We need 300 forearms a year for a cleanroom robot. Each carries the elbow drive at one end and a rolling wrist at the other. Datum: elbow axis (along y) at the arm's middle plane, x toward the wrist, z up.

- Elbow reducer, seat y = −10 facing −y: pilot 110, eight M8 on a 136 circle.
- Elbow motor, face y = +26, same axis: pilot 80, four M8 on 115, flange 131 across its corners.
- Roll drive, axis z = +20, seat x = 541: flange 96, eight M4 on 88. Its motor, 70 across, reaches back to x = 451.
- The wrist, 108 across, turns from x = 566.
- The link turns beyond y = −12 within 111 mm of the elbow axis, and passes beyond y = −90 when folded.
- A stop pin along y at x = 104 has a foot 30 across and 34 long, its top at y = +4.
- A zeroing gauge, M10 along y at x = 34, z = 94, seats at y = +16 and feels a notch in the link. A 4 mm key across the wrist's joint zeroes its roll.
- The plugs' plate stands on two M5 spacers, seated at y = +28, at x = 262, z = 5 and x = 384, z = 39.
- M5 clips hold the cables: on top at x = 235, 335 and 430, underneath at x = 125, and inside at x = 224.

Six plug pairs lie inside and must be reached from the −y side. The elbow peaks at 600 Nm. The elbow holds 0.18 litres of gear oil, under a cushion of air.

Two drives, an oil room and a cable room in one light body call for a cored casting: A356 aluminium in sand, treated to T6, then machined from five sides.

The mould parts on a plane from the elbow axis to the middle of the mouth, which lies 20 mm higher, so both ends draw cleanly. The plain walls are about 9 mm. Round the mouth the 96 mm seat leaves a 6 mm ring inside the wrist's 108 mm outline. The mouth ends at x = 564, which leaves a 2 mm seam.

Both elbow seats are bored on one axis, 36 mm apart, with a filler above and a drain below. A 234 mm facing clears the turning link. The stop pin's foot sits in solid metal under a 38 mm relief, where the pin can bend.

A framed opening on the −y side gives access to the plugs and also carries the core. Its face is at y = −56, well short of the folded link.

The two spare M5 holes under the arm, at x = 234 and 250, and the three clip holes on top are 13 mm deep with the drill's point. Pad and plain wall together are only 11 to 12 mm thick there, so all five would open the cable room to the cleanroom. Bosses inside the room, 4 to 5 mm high, leave nearly 3 mm of metal under each point. The holes stay blind and need no sealant.

The part in build123d (millimetres):

```python
"""Forearm. A3 is the elbow axis, and A4 the axis on which the wrist rolls."""

import math
from bisect import bisect
from collections import namedtuple
from functools import cache
from itertools import accumulate
from build123d import *

ELBOW_RISE = 20
ROLL_SEAM = 565
STOCK = 3  # on the machined faces of castings
LEAD_IN = 0.5
PITCH = {3: 0.5, 4: 0.7, 5: 0.8, 6: 1, 8: 1.25, 10: 1.5, 12: 1.75, 16: 2}
TAP_DRILL = {3: 2.5, 4: 3.3, 5: 4.2, 6: 5, 8: 6.8, 10: 8.5, 12: 10.2, 16: 14}
POINT = 0.3  # length of a drill's point, in diameters
WAYS = {"+X": (1, 0, 0), "-X": (-1, 0, 0), "+Y": (0, 1, 0), "-Y": (0, -1, 0), "+Z": (0, 0, 1), "-Z": (0, 0, -1)}
MIDDLE = ((0, 0),)
DRAFT = 0.02


def face(way, x=0, y=0, z=0):
    """The plane through a point that looks the given way. Its x is the piece's x, or the piece's y on an end face."""
    return Plane((x, y, z), x_dir=(0, 1, 0) if "X" in way else (1, 0, 0), z_dir=WAYS[way])


def polar(radius, angle):
    return radius * math.cos(math.radians(angle)), radius * math.sin(math.radians(angle))


def bolt_circle(diameter, count, start=None):
    return [polar(diameter / 2, (180 / count if start is None else start) + 360 * k / count) for k in range(count)]


def grid(xs, ys):
    return [(x, y) for x in xs for y in ys]


def both(size):
    return -size, size


def radial(at, radius, angle, height=0):
    """The plane on a drum about at's z that looks outward; its x runs along the drum."""
    out = at.x_dir * polar(1, angle)[0] + at.y_dir * polar(1, angle)[1]
    return Plane(at.origin + out * radius + at.z_dir * height, x_dir=at.z_dir, z_dir=out)


def outline(points):
    """A flat face through corners (x, y), or (x, y, radius) where they are rounded."""
    flat = Face(Wire.make_polygon([p[:2] for p in points]))
    for x, y, radius in (p for p in points if len(p) == 3):
        flat = flat.fillet_2d(radius, [flat.vertices().sort_by_distance((x, y, 0))[0]])
    return flat if flat.normal_at().Z > 0 else -flat


def oblong(x0, x1, y0, y1, radius=0):
    return [(x, y, radius) if radius else (x, y) for x, y in ((x0, y0), (x1, y0), (x1, y1), (x0, y1))]


def revolved(profile, at=Plane.XY):
    """A profile (radius, height) revolved about the plane's z."""
    return Solid.revolve(outline(profile).moved(Plane.XZ.location), 360, Axis.Z).moved(at.location)


def extruded(points, low, high, at=Plane.XY):
    return Solid.extrude(outline(points), (0, 0, high - low)).moved(at.location * Pos(0, 0, low))


def rod(d, low, high, at=Plane.XY, x=0, y=0):
    return Solid.make_cylinder(d / 2, high - low).moved(at.location * Pos(x, y, low))


def cut(*solids):
    add(list(solids), mode=Mode.SUBTRACT)


class Bore(namedtuple("Bore", "name at d depth over spots fit island cored", defaults=(0, MIDDLE, False, 0, 0))):
    """A round seat, counterbore or faced pad. A fit has a lead-in; island stays standing; cored is the opening that is there before."""

    def solids(self):
        r = self.d / 2
        mouth = [(r, -LEAD_IN), (r + LEAD_IN, 0)] if self.fit else [(r, self.over)]
        tool = revolved([(self.island / 2, -self.depth), (r, -self.depth), *mouth, (self.island / 2, mouth[-1][1])])
        return [tool.moved(at) for at in places(self)]


class Flat(namedtuple("Flat", "name at box radius depth over", defaults=(0,))):
    """A milled face or pocket: box is x0, x1, y0, y1, with round corners."""

    def solids(self):
        return [extruded(oblong(*self.box, self.radius), -self.depth, self.over, self.at)]


class Drilled(namedtuple("Drilled", "name at d depth spots over", defaults=(MIDDLE, 0))):
    def solids(self):
        r = self.d / 2
        tool = revolved([(0, -self.depth - POINT * self.d), (r, -self.depth), (r, self.over), (0, self.over)])
        return [tool.moved(at) for at in places(self)]


class Tapped(Drilled):
    """A thread of size d, over a tap hole that goes three pitches deeper."""

    def pilot(self):
        return Drilled(self.name, self.at, TAP_DRILL[self.d], self.depth + 3 * PITCH[self.d], self.spots, self.over)

    def solids(self):
        hole, r = self.pilot(), self.d / 2
        tool = revolved([(0, -hole.depth - POINT * hole.d), (hole.d / 2, -hole.depth), (hole.d / 2, -self.depth), (r, -self.depth), (r, self.over), (0, self.over)])
        return [tool.moved(at) for at in places(self)]


def places(feature, lift=0):
    return [feature.at.location * Pos(x, y, lift) for x, y in feature.spots]


def features(*listed):
    return {f.name: f for f in listed}


def machine(cuts):
    for feature in cuts.values():
        cut(*feature.solids())


def section(x, y0, y1, z0, z1, n, mid, slope, side):
    """The outline across X at x: y0 to y1 wide at height mid, z0 to z1 high. n: 2 an ellipse, 3 full, 6 nearly square; (above, below) if they differ. Both halves lean in from mid by slope, the draft."""
    y, half, edges = (y0 + y1) / 2, (y1 - y0) / 2, []
    for high, power in zip((z1 - mid, z0 - mid), n if isinstance(n, tuple) else (n, n)):
        if abs(high) < 1e-6:
            edges.append(Edge.make_line((x, y1, mid), (x, y0, mid)))
            continue
        lean = min(slope * abs(high), 0.6 * half)
        turns = [k * math.pi / 400 for k in range(401)]
        rise = [abs(math.sin(t)) ** (2 / power) if 0 < k < 400 else 0 for k, t in enumerate(turns)]
        fine = [Vector(x, y + (half - lean * r) * math.copysign(abs(math.cos(t)) ** (2 / power), math.cos(t)), mid + high * r) for t, r in zip(turns, rise)]
        run = [0, *accumulate((b - a).length for a, b in zip(fine, fine[1:]))]
        spots = [(bisect(run, s := run[-1] * k / 12) - 1, s) for k in range(1, 12)]
        points = [fine[0], *(fine[i] + (fine[i + 1] - fine[i]) * ((s - run[i]) / (run[i + 1] - run[i])) for i, s in spots), fine[-1]]
        ways = [Vector(0, -lean, way * high).normalized() * (run[-1] / 12) for way in (1, -1)]
        edges.append(Edge.make_spline(points, ways, parameters=list(range(13)), scale=False))
    return Wire([edges[side < 0], Edge.make_line((x, y0, mid), (x, y1, mid))] if side else edges)


def rounded(s, depth, how):
    """Rows that close the end s over depth: a "dome", a barrel about "y" or "z" (which narrows at its tip, for draft), or "flat" with an edge of that radius."""
    x, y0, y1, z0, z1, n, mid = s
    y, out = (y0 + y1) / 2, []
    for f in (0.12, 0.2, 0.3, 0.4, 0.5, 0.6, 0.7, 0.8, 0.87, 0.93, 0.97, 0.99, 1):
        fy, fz = {"dome": (f, f), "y": (1, f), "z": (f, 1 - (1 - f) ** 4 * 1.3), "flat": (1, 1)}[how]
        edge = abs(depth) * (1 - f) * (how == "flat")
        out.append((x + depth * (1 - math.sqrt(1 - f * f)), y + (y0 - y) * fy + edge, y + (y1 - y) * fy - edge, mid + (z0 - mid) * fz + edge, mid + (z1 - mid) * fz - edge, n, mid))
    return out


def even(rows):
    """Rows at even steps, on curves that pass through the given ones and never overshoot them: a loft through uneven sections bulges."""
    flat = [(*r[:5], *(r[5] if isinstance(r[5], tuple) else (r[5], r[5])), r[6]) for r in rows]
    steps = [math.hypot(b[0] - a[0], max(abs(v - u) for u, v in zip(a[1:5], b[1:5]))) for a, b in zip(flat, flat[1:])]
    rates = [[(v - u) / h for u, v in zip(a, b)] for a, b, h in zip(flat, flat[1:], steps)]
    slopes = [rates[0], *([2 * p * q / (p + q) if p * q > 0 else 0 for p, q in zip(a, b)] for a, b in zip(rates, rates[1:])), rates[-1]]
    out, count = [], min(max(round(sum(steps) / 15), 20), 40)
    for i in range(count):
        s, k = i * sum(steps) / (count - 1), 0
        while k < len(steps) - 1 and s > steps[k]:
            s, k = s - steps[k], k + 1
        t, h = s / steps[k], steps[k]
        r = [(1 + 2 * t) * (1 - t) ** 2 * a + t * (1 - t) ** 2 * h * p + t * t * (3 - 2 * t) * b + t * t * (t - 1) * h * q for a, b, p, q in zip(flat[k], flat[k + 1], slopes[k], slopes[k + 1])]
        out.append((*r[:5], (r[5], r[6]), r[7]))
    return out


def laid(rows, wall, start, end, past):
    rows = [(*r[:5], r[5] if len(r) > 5 else 2.5, r[6] if len(r) > 6 else (r[3] + r[4]) / 2) for r in rows]
    if wall:
        slope = lambda k, i: (rows[min(k + 1, len(rows) - 1)][i] - rows[max(k - 1, 0)][i]) / (rows[min(k + 1, len(rows) - 1)][0] - rows[max(k - 1, 0)][0])
        rows = [(r[0], *(r[i] + wall * math.hypot(1, slope(k, i)) * (1 if i % 2 else -1) for i in range(1, 5)), *r[5:]) for k, r in enumerate(rows)]
    for way, how in ((1, start), (-1, end)):
        first, rest = (rows[0], rows[1:]) if way > 0 else (rows[-1], rows[-2::-1])
        first = (first[0] + way * (wall if how else -past * bool(wall)), *first[1:])
        rows = ((rounded(first, way * max(how[0] - wall, 1), how[1]) if how else [first]) + rest)[::way]
    return even(rows)


def body(rows, wall=0.0, start=None, end=None, side=0, past=1.0, draft=1.5, at=Plane.XY):
    """A smooth solid along X through rows (x, y0, y1, z0, z1, n, mid); n and mid may be left off; mid = z0 (a flat bottom) is for solid bodies with square or dome ends only.
    start, end: (depth, "dome", "y", "z" or "flat") closes that end inside the first or last x, round or with an edge radius, and the next row lies further in than depth; None cuts it square and leaves it open.
    With wall: the room inside, which runs past an open end. side: 1 or -1 gives only what lies above or below mid; a room then reaches 1 past it, so that a half shell is the one less the other. at: where X, Y and Z lie."""
    rows = [(*r[:6], r[6] - side * bool(wall)) for r in laid(rows, wall, start, end, past)]
    near = [(rows[max(k - 1, 0)], rows[min(k + 1, len(rows) - 1)]) for k in range(len(rows))]
    steep = [min(math.hypot(1, max(abs(b[1] - a[1]), abs(b[2] - a[2])) / (b[0] - a[0])), 4) for a, b in near]
    return Solid.make_loft([at * section(*r, math.tan(math.radians(draft)) * s, side) for r, s in zip(rows, steep)])


def drafted(points, low, high, at, slope=DRAFT):
    """A block on a convex outline that narrows both ways from the plane, which is the mould's parting."""
    xs, ys = [p[0] for p in points], [p[1] for p in points]
    cx, cy, w, h = (max(xs) + min(xs)) / 2, (max(ys) + min(ys)) / 2, (max(xs) - min(xs)) / 2, (max(ys) - min(ys)) / 2
    level = lambda z: [(cx + (p[0] - cx) * (1 - slope * abs(z) / w), cy + (p[1] - cy) * (1 - slope * abs(z) / h), *p[2:]) for p in points]
    return Solid.make_loft([outline(level(z)).outer_wire().moved(at.location * Pos(0, 0, z)) for z in sorted({low, 0, high})], ruled=True)


def ridged(solid, low, high, half, at=Plane.XY):
    """Cuts a solid off at low and high along the plane's z, with draft: each end rises from y = half to a ridge on the parting, y = 0."""
    ends = [(y, z + way * DRAFT * (half - abs(y))) for z, way in ((low, -1), (high, 1)) for y in (400 * way, 0, -400 * way)]
    return (solid & extruded(ends, -900, 900, Plane(at.origin, x_dir=at.y_dir, z_dir=at.x_dir))).solid()


def blended(one, other, radius):
    """Two bodies joined, with a fillet where they meet."""
    whole = (one + other).solid()
    return whole.fillet(radius, [e for e in whole.edges() if all(s.shell().distance_to(e @ 0.5) < 0.01 for s in (one, other))]).solid()


Servo = namedtuple("Servo", "size length circle screw flange pilot shaft reach")
ELBOW_MOTOR = Servo(96, 172, 115, 8, 12, 80, 16, 24)
ROLL_MOTOR = Servo(70, 96, 88, 4, 6, 96, 25, 10)
Cycloid = namedtuple("Cycloid", "flange thick pilot barrel length circle screw out_circle out_screw spigot bore ratio")
ELBOW_GEAR = Cycloid(150, 21, 110, 121, 57, 136, 8, 64, 8, 40, 12, 100)
Wave = namedtuple("Wave", "flange thick pilot length circle screw count out_circle out_screw out_count spigot ratio")
ROLL_GEAR = Wave(96, 10, 96, 26, 88, 4, 8, 36, 5, 6, 26, 80)
Stop = namedtuple("Stop", "root tip free relief buffer")
ELBOW_STOP = Stop(14, 14, 14, 38, 32)
STOP_FOOT = 30
STOP_SUNK = 34
BOND = 0.03  # room for retaining compound
GAUGE_REACH = 28
ZERO_SLOT = (4, 51, 8)
SKIN = 2  # milled off a casting where a screw's head bears on it
OIL_PLUG, OIL_WAY = 10, 6  # the elbow takes 0.18 litres of oil, under a cushion of air
FILLET = 3  # where the lug, the boss and the pads meet the cast wall


def stop_seat(stop, at, spots=MIDDLE):
    """The seat of a stop pin's foot, under the relief in which its neck bends"""
    return Bore("stop seat", at.offset(-stop.free), STOP_FOOT + BOND, STOP_SUNK, spots=spots)


def gauge_seat(name, at, stock):
    """The seat and thread of a zeroing gauge, and the way of its feeler toward the next link."""
    return Bore(f"{name} seat", at, 18, 0, stock), Drilled(f"{name} way", at, 5, GAUGE_REACH), Tapped(name, at, 10, 14.5)


def oil_port(name, at, depth, way=OIL_WAY):
    """A passage into an oil room, and the thread of its plug"""
    return Tapped(f"{name} plug", at, OIL_PLUG, 14, over=2), Drilled(f"{name} way", at, way, depth)


A3_SEAT, A3_STOP_R, A3_GAUGE = -10, 104, (100, 70)
PARTING_SLOPE = ELBOW_RISE / ROLL_SEAM  # the mould parts through A3 and the middle of the mouth
FOREARM_PARTING = Plane((0, 0, 0), x_dir=(1, 0, PARTING_SLOPE), z_dir=(-PARTING_SLOPE, 0, 1))
FOREARM_MOUTH, A4_SEAT, ELBOW_R = ROLL_SEAM - 1, 541, 81
A3_FACE, A3_MOTOR_FACE, A4_FACE = face("-Y", y=A3_SEAT), face("+Y", y=26), face("+X", A4_SEAT, 0, ELBOW_RISE)
HATCH_FACE, HATCH_HALF, HATCH_COLUMNS, HATCH_ROW = face("-Y", 315, -56, 22), (115, 42), (-106, 0, 106), 35
HATCH_RISE, BRACKET_SCREWS = HATCH_FACE.origin.Z - PARTING_SLOPE * HATCH_FACE.origin.X, grid((HATCH_COLUMNS[0], -82), [HATCH_ROW])
FOREARM_ROWS = [(*row, row[0] * PARTING_SLOPE) for row in (
    (-ELBOW_R, -18, 40, -ELBOW_R - 3, ELBOW_R - 3, 6), (12, -18, 42, -ELBOW_R, ELBOW_R, 6), (90, -20, 50, -62, 80, (5.5, 4.5)), (160, -40, 53, -50, 78, (5, 3.6)), (230, -52, 54, -45, 77, (4.5, 3.2)),
    (400, -53, 53, -38, 75, (3.4, 2.8)), (510, -54, 54, -34, 74, 2.1), (ROLL_SEAM + 9, -54, 54, -34, 74, 2))]
FOREARM_ROOM = [(*row, row[0] * PARTING_SLOPE) for row in (
    (134, -10, 36, -38, 66, 3), (180, -33, 42, -35, 69, 3.2), (230, -43, 45, -36, 69, 3.4), (400, -44, 44, -29, 66, 2.8), (470, -45, 45, -26, 65, 2.3), (524, -44, 44, -24, 64, 2))]
FOREARM_PADS = {"motor clip": face("-Z", 125, 16, -60), "spare": face("-Z", 242, 20, -46), "rear line clip": face("+Z", 235, 0, 80), "middle line clip": face("+Z", 335, 0, 79),
                "front line clip": face("+Z", 430, 0, 77), "blank": face("+Z", 512, 0, 78.5)}
SEAM_BOSS = radial(face("+X", 526, 0, ELBOW_RISE), 56, -43)
A3_GAUGE_AT, FOREARM_BOSS = A3_FACE.from_local_coords((*polar(*A3_GAUGE), 2 - GAUGE_REACH)), face("-Y", 224, 28, 6)
SPACER_FACE = face("-Y", y=FOREARM_BOSS.origin.Y)
SPACER_SPOTS = [(262, 5), (384, 39)]
SCOOP_ROWS = [(70, 42, 82, -104, -68, 2), (110, 30, 80, -86, -42, 2), (160, 29, 79, -72, -28, 2), (205, 33, 79, -70, -28, 2), (250, 44, 80, -72, -38, 2)]
CREASE_ROWS = [(84, 50, 80, 32, 108, 2), (120, 46, 76, 28, 108, 2), (180, 47, 77, 24, 106, 2), (280, 48, 78, 20, 102, 2), (380, 48, 78, 15, 99, 2), (450, 53, 83, 12, 92, 2)]


def zero_slot(at, side):
    """Half of the slot across the roll seam, into which a key is laid to zero A4"""
    wide, floor, long = ZERO_SLOT
    return Flat("zeroing slot", at, (*both(wide / 2), *sorted((side * floor, side * (floor + 9)))), 1.6, long)


FOREARM_CUTS = features(
    Bore("A3 seat", A3_FACE, 2 * A3_STOP_R + 26, 0, 18),
    Bore("A3 pilot", A3_FACE, ELBOW_GEAR.pilot, 10, fit=True),
    Tapped("A3 case screws", A3_FACE, ELBOW_GEAR.screw, 21, bolt_circle(ELBOW_GEAR.circle, 8)),
    Bore("stop relief", A3_FACE, ELBOW_STOP.relief, ELBOW_STOP.free, 22, [(A3_STOP_R, 0)]),
    stop_seat(ELBOW_STOP, A3_FACE, [(A3_STOP_R, 0)]),
    *gauge_seat("A3 gauge", face("+Y", *A3_GAUGE_AT), 4),
    *oil_port("filler", face("+Z", 0, 12, ELBOW_R), 44),
    *oil_port("drain", face("-Z", 0, 12, -ELBOW_R - 2), 46),
    Flat("hatch seat", HATCH_FACE, (*both(HATCH_HALF[0] + 6), *both(HATCH_HALF[1] + 12)), 11, 0, 6),
    Tapped("hatch screws", HATCH_FACE, 4, 8, [*grid(HATCH_COLUMNS, both(HATCH_ROW)), BRACKET_SCREWS[1]]),
    Tapped("harness clip", FOREARM_BOSS, 5, 9.5),
    Bore("spacer seats", SPACER_FACE, 12, 0, STOCK, SPACER_SPOTS),
    Tapped("spacers", SPACER_FACE, 5, 9.5, SPACER_SPOTS),
    Bore("motor recess", A3_MOTOR_FACE, 138, 0, 24),
    Bore("motor pilot", A3_MOTOR_FACE, ELBOW_MOTOR.pilot, 28, fit=True),
    Tapped("motor screws", A3_MOTOR_FACE, ELBOW_MOTOR.screw, 15, bolt_circle(ELBOW_MOTOR.circle, 4)),
    Flat("mouth", A4_FACE.offset(FOREARM_MOUTH - A4_SEAT), (*both(58), *both(58)), 1, 0, 7),
    Bore("A4 seat", A4_FACE.offset(FOREARM_MOUTH - A4_SEAT), ROLL_GEAR.flange, FOREARM_MOUTH - A4_SEAT, fit=True, cored=64),
    Bore("A4 motor way", A4_FACE, ROLL_MOTOR.size + 2, 22, cored=64),
    Tapped("A4 screws", A4_FACE, ROLL_GEAR.screw, 10.5, bolt_circle(ROLL_GEAR.circle, ROLL_GEAR.count)),
    zero_slot(A4_FACE.offset(FOREARM_MOUTH - A4_SEAT), 1),
    Bore("blank seat", FOREARM_PADS["blank"], 32, 0, STOCK),
    *(Tapped(f"{name} screws", at, 5, 9.5, grid(both(8), [0]) if name == "spare" else MIDDLE) for name, at in FOREARM_PADS.items()),
)


def forearm_pad(at, stock):
    foot, top, high = 19, 14, 12
    return revolved([(0, -high), (foot, -high), (top - (foot - top) * stock / high, stock), (0, stock)], at)


@cache
def forearm_form():
    along = Plane((0, 0, 0), x_dir=WAYS["+Y"], z_dir=FOREARM_PARTING.x_dir)
    x, (long, wide) = HATCH_FACE.origin.X, HATCH_HALF
    with BuildPart() as form:
        add(ridged(body(FOREARM_ROWS, start=(ELBOW_R, "y")), 0.6 - ELBOW_R, FOREARM_MOUTH + STOCK + 1, 20, along))
        add(drafted(oblong(x - long - 2, x + long + 2, HATCH_FACE.origin.Y - STOCK - 1, -30, 2), HATCH_RISE - wide - 4, HATCH_RISE + wide + 4, FOREARM_PARTING))  # frame of the hatch
    lug = [(A3_GAUGE_AT.X + u, A3_GAUGE_AT.Z + v, *r) for u, v, *r in ((-26, -30), (26, -30), (0, 30, 12))]
    whole = form.part.solid()
    for boss in (ridged(extruded(lug, -40, 10, A3_FACE), -GAUGE_REACH, 1, A3_GAUGE[0], A3_FACE), revolved([(0, -5), (10, -5), (5, 0), (0, 0)], SEAM_BOSS),
                 *(forearm_pad(at, SKIN * (name == "blank")) for name, at in FOREARM_PADS.items())):
        whole = blended(whole, boss, FILLET)
    return whole.cut(body(SCOOP_ROWS), body(CREASE_ROWS)).solid()


@cache
def forearm_core():
    """The room, with prints through the mouth and the hatch"""
    along, x = Plane((0, 0, 0), x_dir=WAYS["+Y"], z_dir=FOREARM_PARTING.x_dir), HATCH_FACE.origin.X
    with BuildPart() as core:
        add(body(FOREARM_ROOM))
        add(ridged(rod(64, 500, 640, along), 490, 625, 32, along))
        add(drafted(oblong(x - 100, x + 100, -105, -20, 6), HATCH_RISE - 27, HATCH_RISE + 27, FOREARM_PARTING))
        cut(revolved([(0, -20), (18, -20), (8, 0), (0, 0)], FOREARM_BOSS))  # for the clip of the wrist's harness
        cut(*(revolved([(0, -20), (18, -20), (8, 2), (0, 2)]).moved(at) for at in places(FOREARM_CUTS["spacers"])))
        cut(*(drafted(oblong(*both(20), *both(12), 6), -16, 0, FOREARM_PADS[name], 0.2) for name in ("spare", "rear line clip", "middle line clip", "front line clip")))  # bosses that keep these pads' holes blind
    return core.part


@cache
def make_forearm():
    with BuildPart() as forearm:
        add(forearm_form())
        cut(forearm_core())
        machine(FOREARM_CUTS)
    return forearm.part


result = make_forearm()
```
